The rear end of a steel transformer case is closed by a screwed cover with a flat gasket. Something inside the case has to carry that cover. Origin: the case's centre line.

- Case: inside 164 x 146 mm with 4 mm corners, walls of 2 mm steel.
- Cover: comes from the rear, on eight M5 x 12 screws at x = 75, 0, -75 and y = 66, 0, -66, without the centre. Cover and squeezed gasket take 6.6 mm of each screw.
- Gasket: needs a flat land at least 10 mm wide, all round.
- Leads, lugs and the casting resin pass through the middle: keep 125 x 112 mm open.
- Along the axis at least 40 mm is free.
- Splashed water outside must not get in, to IP54, by any path including the screws.
- 200 are built a year.

Blind threads keep water out without relying on a sealant, and the 2 mm wall is too thin to hold any. So this is a closed frame of S235, 12 mm thick, laser cut and welded to the case all round.

Thickness follows from the blind threads. Each screw enters 5.4 mm. The M5 thread is 6.7 mm deep, and the drill's point ends 9.1 mm down, which leaves a floor of 2.9 mm.

The frame is just under 14 mm wide, with the screws about in the middle, so there is more than 4 mm of steel on each side of a thread. It also gives the gasket its land. The opening is 136 x 118 mm with 6 mm corners, which clears the leads and the resin. Outside, 0.2 mm of play on each side lets the frame slide into the case. The holes are drilled and tapped after welding, so distortion doesn't shift them.

The part in FreeCAD (millimetres):

```python
"""Cover ledge."""

from math import radians, tan

import FreeCAD as App
import Part
from FreeCAD import Vector

CASE_L = 168
CASE_W = 150
CASE_T, CASE_BEND = 2, 4
INSIDE_L, INSIDE_W = CASE_L - 2 * CASE_T, CASE_W - 2 * CASE_T
LEDGE_T, LEDGE_W, LEDGE_GAP, LEDGE_CORNER, LEDGE_THREAD, LEDGE_TAP = 12, 14, 0.2, 6, 5, 6.7  # blind threads
COVER_SCREWS = [(i * (INSIDE_L - LEDGE_W) / 2, j * (INSIDE_W - LEDGE_W) / 2) for i in (-1, 0, 1) for j in (-1, 0, 1) if i or j]
PITCH = {3: 0.5, 4: 0.7, 5: 0.8, 6: 1, 8: 1.25, 10: 1.5, 12: 1.75, 16: 2}


def rounded_plate(length, width, height, radius):
    """A plate centred on the z axis, up from z = 0, with rounded upright edges."""
    plate = Part.makeBox(length, width, height, Vector(-length / 2, -width / 2, 0))
    upright = [e for e in plate.Edges if e.BoundBox.ZLength > height / 2]
    return plate.makeFillet(radius, upright)


def drill_depth(tap_depth, pitch):
    return tap_depth + 2 * pitch


def tapped(d, depth, pitch=None):
    """A blind tapped hole down from z = 0, with the tap drill's hole below it."""
    pitch = pitch or PITCH[d]
    core, deep = tap_drill(d, pitch) / 2, drill_depth(depth, pitch)
    down = Vector(0, 0, -1)
    thread = Part.makeCylinder(d / 2, depth, Vector(0, 0, 0), down)
    drill = Part.makeCylinder(core, deep, Vector(0, 0, 0), down)
    tip = Part.makeCone(core, 0, core * tan(radians(20)), Vector(0, 0, -deep), down)
    return thread.multiFuse([drill, tip]).removeSplitter()


def tap_drill(d, pitch):
    return round(d - pitch + 0.01, 1) if d < 12 else round(d - pitch - 0.01, 1)


def facing(point, way):
    """A place whose z axis points that way."""
    return App.Placement(Vector(*point), App.Rotation(Vector(0, 0, 1), Vector(*way)))


def ledge_opening():
    return rounded_plate(INSIDE_L - 2 * LEDGE_W, INSIDE_W - 2 * LEDGE_W, LEDGE_T, LEDGE_CORNER)


ledge = rounded_plate(INSIDE_L - 2 * LEDGE_GAP, INSIDE_W - 2 * LEDGE_GAP, LEDGE_T, CASE_BEND)
ledge = ledge.cut(ledge_opening())
hole = tapped(LEDGE_THREAD, LEDGE_TAP)
for x, y in COVER_SCREWS:
    ledge = ledge.cut(hole.transformed(facing((x, y, 0), (0, 0, -1)).toMatrix()))

result = ledge
Part.show(result)
```
